This is the floor of a ventilated resistor box of up to 6 kg, bolted to a level surface by four 3/8 in bolts on 267 x 191 mm; it must hold through 10 g knocks. Measured from the floor's centre and underside, the box's side walls have inner faces at y = ±125.8 mm and are riveted on with 4 mm rivets at x = -136 and 95, z = 9. Their end flanges have inner faces at x = ±150.1 and reach in to |y| = 110.5, while removable end plates close the box at x = ±151.3. The box is used indoors and its panels must bond to earth. We need 1,500 a year.

Ten g on 6 kg is about 590 N, or 150 N a bolt, so thin sheet will do if its edges are stiffened. I use 1.2 mm galvanised steel, turret-punched and folded on a brake; 1,500 a year does not repay a press die.

All four edges fold up. The long rims are 19 mm high, which gives the rivets at z = 9 metal all round, and they stand 251.6 mm apart outside, to meet the side walls. The end rims only stiffen, so 13 mm is enough.

The corners are notched. The long rims stop at x = ±147.5, short of the walls' end flanges and their bends. The end rims stop at y = ±108, 2.5 mm inside those flanges, and stand at x = ±150.6, leaving 0.7 mm to the end plates.

The mounting holes are 11.1 mm for the 9.5 mm bolts. There is also one 7 mm hole near a corner.

The part in CadQuery (millimetres):

```python
"""Bottom."""

import cadquery as cq

WIDTH = 254
T = 1.2
BEND_R = 1.2
IN_Y = WIDTH / 2 - T
BOTTOM_RIM, BOTTOM_END_RIM, BOTTOM_X = 19, 13, 150.6
BOTTOM_NOTCH_X, BOTTOM_NOTCH_Y = 147.5, 108
MOUNT_X, MOUNT_Y, MOUNT_D = 267, 191, 11.1  # for 3/8 in bolts
SPARE_Y, SPARE_D = -82, 7
RIVET_HOLE = 4.1
RIVET_X = 95
RIM_RIVET_Z = 9
BOTTOM_RIVETS = [(-136, RIM_RIVET_Z), (RIVET_X, RIM_RIVET_Z)]
BOTTOM_HOLES = {
    MOUNT_D: [(i * MOUNT_X / 2, j * MOUNT_Y / 2) for i in (-1, 1) for j in (-1, 1)],
    SPARE_D: [(-MOUNT_X / 2, SPARE_Y)],
}


def channel(plane, width, tips):
    """U section: outside width, and the level of its tips above its back."""
    u, r = width / 2, BEND_R + T
    return (
        cq.Workplane(plane)
        .moveTo(-u, tips)
        .lineTo(-u, r)
        .tangentArcPoint((r, -r))
        .lineTo(u - r, 0)
        .tangentArcPoint((r, r))
        .lineTo(u, tips)
        .lineTo(u - T, tips)
        .lineTo(u - T, r)
        .tangentArcPoint((-BEND_R, -BEND_R))
        .lineTo(-u + r, T)
        .tangentArcPoint((-BEND_R, BEND_R))
        .lineTo(-u + T, tips)
        .close()
    )


bottom = channel("YZ", 2 * IN_Y, BOTTOM_RIM).extrude(BOTTOM_NOTCH_X, both=True)
bottom = bottom.union(
    channel("XZ", 2 * BOTTOM_X, BOTTOM_END_RIM).extrude(BOTTOM_NOTCH_Y, both=True)
)
for d, places in BOTTOM_HOLES.items():
    bottom = bottom.cut(cq.Workplane("XY").pushPoints(places).circle(d / 2).extrude(T))
bottom = bottom.cut(
    cq.Workplane("XZ")
    .pushPoints(BOTTOM_RIVETS)
    .circle(RIVET_HOLE / 2)
    .extrude(WIDTH / 2, both=True)
)

result = bottom
```
